- 60,000 a year, two in each window cleaning robot. It carries a small motor's torque to an acetal worm wheel.
- Datum: motor's front face, distances along its shaft, mm.
- Motor shaft: 2.3 across, 12 long, of which the first 2 lie in a boss 10 across. The motor's bearings must not carry the thrust.
- Wheel: 40 teeth, module 0.8, pitch diameter 32.2, 6 wide, with right-hand teeth at 5.9°. Its axis crosses at 19.5, and 20.0 to the side.
- Support at the far end: ball bearing 3 x 8 x 4, inner ring 4.6 outside, from 30.7 to 34.7, held in the case both ways.
- Load: 21 N along the axis in running, 42 N at peak, in both directions; about 5,100 rpm, in grease.
- The motor goes in lengthwise, through the bearing, with the worm already on its shaft. The worm first passes the hole for the motor's boss, 10.1 across.

Thrust in both directions decides the far end. A 4.2 mm shoulder bears on one side of the bearing's inner ring, and a clip in a 1.9 mm groove on the other. At 42 N that neck sees 15 MPa. The 3 mm journal slides through the bearing at assembly, and the clip follows.

The thread has one start on a 7.8 mm pitch diameter: lead 2.53 mm, lead angle 5.9°. It runs from 10 to 24 mm along the worm, centred on the wheel. At 5,100 rpm it slides at 2.1 m/s, which greased brass on acetal can take.

The bore is 2.28 mm for a press fit on the 2.3 mm shaft. It is 10 mm deep for 9.5 mm of shaft and ends about where the thread begins, so the thread stands on a nearly solid core. Free-cutting brass is turned from bar, with bore and thread in one chucking so that they run true.

The part in build123d (millimetres):

```python
"""Worm, along z. Its hub ends at z = 0, which is 2.5 in front of the motor's face.

MOTOR_Y, WORM_Y and PINION_AT count from the axis of the cleaning disc that the motor drives.
"""

import math
from build123d import *

WORM_MODULE = 0.8
WORM_D = 7.8
WHEEL_TEETH = 40
SPUR_MODULE = 0.8
PINION_TEETH = 17
GEAR_TEETH = 52
LEAD_ANGLE = math.degrees(math.asin(WORM_MODULE / WORM_D))  # 5.9
WORM_LEAD = round(math.pi * WORM_MODULE / math.cos(math.radians(LEAD_ANGLE)), 2)
WHEEL_D = WHEEL_TEETH * WORM_MODULE / math.cos(math.radians(LEAD_ANGLE))
PINION_ANGLE = 138
SPUR_CENTRES = SPUR_MODULE * (PINION_TEETH + GEAR_TEETH) / 2
PINION_AT = (SPUR_CENTRES * math.cos(math.radians(PINION_ANGLE)), SPUR_CENTRES * math.sin(math.radians(PINION_ANGLE)))
MOTOR_Y = -1
WORM_Y = MOTOR_Y + 2.5  # where the worm's hub begins
WORM_HUB_D, WORM_BORE, WORM_THREAD, WORM_SHOULDER, WORM_L = 5.4, (2.28, 10), (10, 24), (4.2, 28.2), 33.8
WORM_CLIP = (1.9, 0.55)  # groove for a DIN 6799 clip: shoulder and clip pass the thrust of either way to the bearing
WORM_PILOT, WORM_JOURNAL_D = (2.1, 11), 3
WORM_TIP_D, WORM_ROOT_D = WORM_D + 2 * WORM_MODULE, WORM_D - 2.5 * WORM_MODULE
WORM_MESH = PINION_AT[1] - WORM_Y - WHEEL_D / 2 * math.radians((PINION_ANGLE - 180) % (360 / WHEEL_TEETH))  # a groove faces a tooth of the wheel here
WORM_GROOVE = WORM_LEAD / 2 - 2.5 * WORM_MODULE * math.tan(math.radians(20))  # width at the root
BEARING_693 = (3, 4.6, 8, 4)


def turned(profile, at=(0, 0)):
    """A profile of (radius, z), revolved about the upright through at."""
    return Solid.revolve(Face(Wire.make_polygon([(r, 0, z) for r, z in profile])), 360, Axis.Z).translate((*at, 0))


start, end = WORM_THREAD
hub, tip, root = WORM_HUB_D / 2, WORM_TIP_D / 2, WORM_ROOT_D / 2
first = WORM_MESH - WORM_LEAD * math.ceil((WORM_MESH - start + 1) / WORM_LEAD)
flare = (tip + 0.2 - root) * math.tan(math.radians(20))
with BuildPart() as groove:
    with BuildLine():
        path = Helix(WORM_LEAD, WORM_LEAD, root)
    with BuildSketch(Plane.XZ):
        Polygon((root, -WORM_GROOVE / 2), (tip + 0.2, -WORM_GROOVE / 2 - flare), (tip + 0.2, WORM_GROOVE / 2 + flare), (root, WORM_GROOVE / 2), align=None)
    sweep(path=path, is_frenet=True)
with BuildPart() as worm:
    bore, deep, drill, drilled, journal = WORM_BORE[0] / 2, WORM_BORE[1], WORM_PILOT[0] / 2, WORM_PILOT[1], WORM_JOURNAL_D / 2
    (neck, wide), clip, rise = WORM_CLIP, WORM_SHOULDER[1] + BEARING_693[3], tip - WORM_SHOULDER[0] / 2
    add(turned([(0, drilled + 0.6 * drill), (drill, drilled), (drill, deep), (bore, deep), (bore, 0.3), (bore + 0.3, 0), (hub - 0.3, 0), (hub, 0.3), (hub, start + 1 - tip + hub), (tip, start + 1), (tip, end - 1),
                (WORM_SHOULDER[0] / 2, end - 1 + rise), (WORM_SHOULDER[0] / 2, WORM_SHOULDER[1]), (journal, WORM_SHOULDER[1]), (journal, clip), (neck / 2, clip), (neck / 2, clip + wide), (journal, clip + wide),
                (journal, WORM_L - 0.3), (journal - 0.3, WORM_L), (0, WORM_L)]).rotate(Axis.Z, 200))
    for k in range(math.ceil((end + 2 - first) / WORM_LEAD)):
        add(groove.part.translate((0, 0, first + k * WORM_LEAD)), mode=Mode.SUBTRACT)

result = worm.part
```
